One retaining part is to serve two places on a driverless carrier, so that stores keep a single item. Each vehicle uses six: 180 a year.

1. Two hold a ball bearing on a drive axle. The inner ring has a 30 mm bore and is about 40 mm outside; its outer ring and seal, beyond that, must stay free. The axle's end lies 0.5 mm inside the ring's face and has an M10 thread. The housing's outer face is 5 mm beyond the ring. Side force on the wheel: up to 3.7 kN.
2. Four stop a hand-moved round bar, 34.94 mm in diameter, from being drawn out of its guide, whose mouth is 36 mm. The bar's end is flat, with an M10 thread.
3. Both M10 screws have 16 mm heads.
4. Dry, indoors, sometimes greasy.

The outside diameter has to satisfy both places: more than the guide's 36 mm mouth, less than the bearing ring's 40. At 38 mm it laps the mouth by 1 mm all round and stays 1 mm inside the ring's edge.

A 5 mm thickness ends flush with the bearing housing. Under 3.7 kN, the push acts at about 17 mm radius and the screw head at about 7. Across a diameter that makes 3.7 kN × 10.25 mm / π = 12.1 N m on (38 − 11) × 5²/6 = 112 mm³, or 108 MPa. S235 bears about twice that, some 8 kN, so the axle's screw must be tightened to less.

The 11 mm hole clears M10. The part is a plain flat ring, so it is laser-cut from plate, with no turning, and can't be fitted the wrong way round.

CAD program (CadQuery, mm):

```python
"""Axle washer."""

import cadquery as cq

CLEAR = {3: 3.4, 4: 4.5, 5: 5.5, 6: 6.6, 8: 9, 10: 11, 16: 17.5}
WASHER_D, WASHER_T = 38, 5

bore = CLEAR[10]
d = WASHER_D
height = WASHER_T

result = cq.Workplane("XY").circle(d / 2).circle(bore / 2).extrude(height)
```
